Please design the running surface for a toy car's wheel. The axle's centre is fixed 35 mm above the floor, and the piece must fill that height.

Datum: the wheel's middle plane and axis. The rim is a plain cylinder, 65.2 mm in diameter and 6.4 mm wide. On its outer side, ribs stand 1.6 mm proud of the rim's edge plane, out to a radius of 25.8 mm. Toward the car the nearest fixed piece is 9.9 mm from the middle plane.

It must stay on without glue, go on by hand at the works, and grip smooth dry floors. Each wheel carries about 1 N and pushes with up to 0.19 N at starting. Rolling drag must be low, since the drive has little to spare. 120,000 a year.

Grip needed is 0.19 / 1 = 0.2 of the load, which a soft material gives easily on a smooth floor. I use TPE, because it is moulded like the other plastics and needs no curing.

The outside diameter is 70 mm and the width 12 mm, which leaves 3.9 mm to the nearest fixed piece. The tread falls 0.8 mm toward its edges, so the car rolls on the middle.

The groove measures 64.4 mm, 0.8 mm under the rim, so the tyre sits stretched by 1.2 %. Side lips 2.8 mm thick reach in to a 26 mm radius and hold it sideways, just outside the wheel's ribs. In moulding, the lips must stretch by (32.2 - 26) / 26 = 24 % to come off the core, which TPE allows.

Each shoulder has 30 notches, staggered from side to side, with an unbroken band 4 mm wide between them.

CAD program (build123d, mm):

```python
"""Tyre."""

from build123d import *

TYRE_R, TYRE_LIP_R, TYRE_WIDTH, TYRE_WALL = 35, 26, 12, 2.8
TYRE_CROWN, NOTCHES, NOTCH_WIDTH, NOTCH_DEPTH = 0.8, 30, 3, 1.9
TYRE_SEAT = TYRE_R - TYRE_WALL

h = TYRE_WIDTH / 2
with BuildPart() as part:
    with BuildSketch(Plane.XZ):
        with BuildLine():
            tread = ThreePointArc((TYRE_R - TYRE_CROWN, -h), (TYRE_R, 0), (TYRE_R - TYRE_CROWN, h))
            Polyline(tread @ 1, (TYRE_LIP_R + 0.6, h), (TYRE_LIP_R, h - 0.6), (TYRE_LIP_R, h - TYRE_WALL), (TYRE_SEAT, h - TYRE_WALL),
                     (TYRE_SEAT, TYRE_WALL - h), (TYRE_LIP_R, TYRE_WALL - h), (TYRE_LIP_R, 0.6 - h), (TYRE_LIP_R + 0.6, -h), tread @ 0)
        make_face()
    revolve(axis=Axis.Z)
    for way, start in ((1, 0), (-1, 180 / NOTCHES)):  # the two shoulders' notches are staggered
        with BuildSketch(Plane.XY.offset(way * h)):
            with PolarLocations(TYRE_R, NOTCHES, start_angle=start):
                Rectangle(2 * NOTCH_DEPTH, NOTCH_WIDTH)
        extrude(amount=-way * (h - 2), taper=3, mode=Mode.SUBTRACT)

result = part.part
```
